A toy robot carries three AA cells side by side in its back, and this door closes their bay. Measure from the bay's lower end, on the centre line, at the flat seat that the door lies on. The seat is 50 mm wide and runs from 10 mm below that point to 58 mm above it, where the back steps out by 1.6 mm. Under that step are two pockets, 5.4 mm wide and 2.3 mm deep, 7.4 mm either side of centre. The bay ends 56.5 mm above the datum; from there, notches as wide as the pockets and 1.4 mm deep lead through the seat into them. The bay's side walls are 45.1 mm apart, and the cells come within 0.35 mm of the seat. A boss 3 mm below the datum takes a 2.3 mm screw with a head 4.4 mm across and 1.9 mm high; a washer behind the door, in a recess 0.7 mm deep in the boss, keeps the screw from getting lost. In a fall the cells, 69 g together, strike the door. Children handle it indoors, and 100,000 are needed a year.

The door has to open with one screw and still hold the cells in a fall. I mould it in ABS as a plate 1.6 mm thick, flush with the step above it. Two tabs, 5 mm wide and 1.2 mm thick, hook into the pockets, so a single screw at the other end is enough.

The cells leave only 0.35 mm, so the middle of the inner face stays flat. Two ribs 1.5 mm high run just inside the bay's walls with about 0.2 mm of play; they centre the door and stiffen its long edges.

The screw passes a 2.5 mm hole. Round its head stands a ring 1.9 mm high, level with the top of the head, so fingers don't catch on it. Four low bars give the thumb a grip. The tabs and ribs lie on one side of the inner face and the rest on the other, so the mould parts there and needs no side core.

CAD program (CadQuery, mm):

```python
"""Battery door. x runs across the back, y up it, and the door's outside faces -z. The brief's datum lies at (0, 67, -33.2)."""

import cadquery as cq

CLEAR_D = 2.5
WELL_D = 5.0
CELL_PITCH = 14.8
BAY_X = 22.4
BAY_LOW = 67
BAY_HIGH = 123.5
DOOR_SEAT, DOOR_T, DOOR_TOP, DOOR_SCREW = -33.2, 1.6, 125, (0, 64)
HUMP = [(25, 57, 7), (25, 129.5, 3)]
TAB_X, TAB_W, TAB_L, TAB_T = CELL_PITCH / 2, 5, 2, 1.2
GUARD_H = 1.9

seat, (half, low, r) = DOOR_SEAT, HUMP[0]
inside = cq.Workplane("XY", origin=(0, 0, seat))
outside = cq.Workplane("XY", origin=(0, 0, seat - DOOR_T))

door = (
    inside.moveTo(half, low + r)
    .lineTo(half, DOOR_TOP - 0.15)
    .lineTo(-half, DOOR_TOP - 0.15)
    .lineTo(-half, low + r)
    .tangentArcPoint((-half + r, low), relative=False)
    .lineTo(half - r, low)
    .tangentArcPoint((half, low + r), relative=False)
    .close()
    .extrude(-DOOR_T, taper=1)
    .faces("<Z")
    .edges()
    .chamfer(0.4)
)

tabs = (
    inside.pushPoints([(x, DOOR_TOP + (TAB_L - 3.5) / 2) for x in (TAB_X, -TAB_X)])
    .rect(TAB_W, TAB_L + 3.5)
    .extrude(TAB_T)
)

# guides, inside the bay's walls
guides = (
    inside.pushPoints([(x, (BAY_LOW + BAY_HIGH) / 2) for x in (BAY_X - 0.6, 0.6 - BAY_X)])
    .slot2D(BAY_HIGH - BAY_LOW - 16 + 1.1, 1.1, 90)
    .extrude(1.5)
)

# thumb grip
grip = (
    outside.pushPoints([(0, 110 + 2.6 * k) for k in range(4)])
    .slot2D(14 + 1.2, 1.2)
    .extrude(-0.4)
)

# guard round the screw's head
guard = outside.moveTo(*DOOR_SCREW).circle((WELL_D + 2.6) / 2).extrude(-GUARD_H, taper=8)

result = (
    door.union(tabs)
    .union(guides)
    .union(grip)
    .union(guard)
    .faces("<Z")
    .workplane(centerOption="CenterOfMass")
    .cboreHole(CLEAR_D, WELL_D, GUARD_H)
)
```
